At both ends of each guide block in a chair's seat lift, a flanged plastic bush must be kept from creeping out along its 30 mm column. The bush's flange, 42 mm across and 2 mm thick, lies in a recess 43 mm wide and 2.1 mm deep. The aluminium block's end is 60 × 50 mm with the column in its centre, and its 60 mm width fills the gap between two walls. The same piece is the lift's hard stop: a 40 mm disc or a flat fork on a column's end, or the lift table, can press on it with the actuator's full 3 kN. Indoors, with some steam; 80 a year.

This is a flat ring of 3.04 mm 5052, laser-cut and tumbled. Its outline is 59 × 50 mm, so it stays half a millimetre clear of each wall. The 32 mm hole clears the column by 1 mm all round and covers the bush's flange.

As a stop it is pressed toward the block, so the screws don't carry the 3 kN. The disc meets the ring between 32 and 40 mm diameter, over the recess. The ring dips toward its hole, so the disc's rim carries the load, 1.5 mm inside the recess's edge. Counting only the ring out to 50 mm diameter, and no help from the screws, it tilts by (3000 × 1.5 / 2π) / (70 000 × 3.04³ / 12 × ln(25/16)) = 0.01 rad. That is 0.05 mm at the hole, half the 0.1 mm gap, so the plastic flange takes none of the load. The bending stress at the hole is about 65 MPa, a third of the yield strength of 5052-H32. Holding two corners down against this tilt costs their screws at most 300 N each.

Two countersunk M4 screws sit in opposite corners, at (23, 18) and (−23, −18) mm. Their heads lie flush, so the table and the fork can land flat, and they stay outside the disc: the nearest edge of a head is 24.7 mm from the centre, against the disc's 20 mm.

The model, in CadQuery:

```python
"""Bush keeper. Shuts a guide bush's flange in, and is the lift's stop."""

import cadquery as cq

SIDES = (1, -1)  # left, right
CLEAR = {3: 3.2, 4: 4.5, 5: 5.5, 6: 6.6, 8: 9, 10: 11}
SHEET = 3.04
TOWER_X = 30
COLUMN_D = 30
SLEEVE = (2 * TOWER_X, 50, 149)
KEEPER_SCREWS = [(s * 23, s * 18) for s in SIDES]


def sunk(points, d):
    """Takes an ISO 10642 head."""
    return points.cskHole(CLEAR[d], 2.24 * d, 90)


part = (
    cq.Workplane("XY")
    .rect(SLEEVE[0] - 1, SLEEVE[1])
    .extrude(SHEET)
    .edges("|Z")
    .fillet(2)
    .faces(">Z")
    .workplane(origin=(0, 0, SHEET))
    .hole(COLUMN_D + 2)
)
part = sunk(part.faces(">Z").workplane(origin=(0, 0, SHEET)).pushPoints(KEEPER_SCREWS), 4)

result = part
```
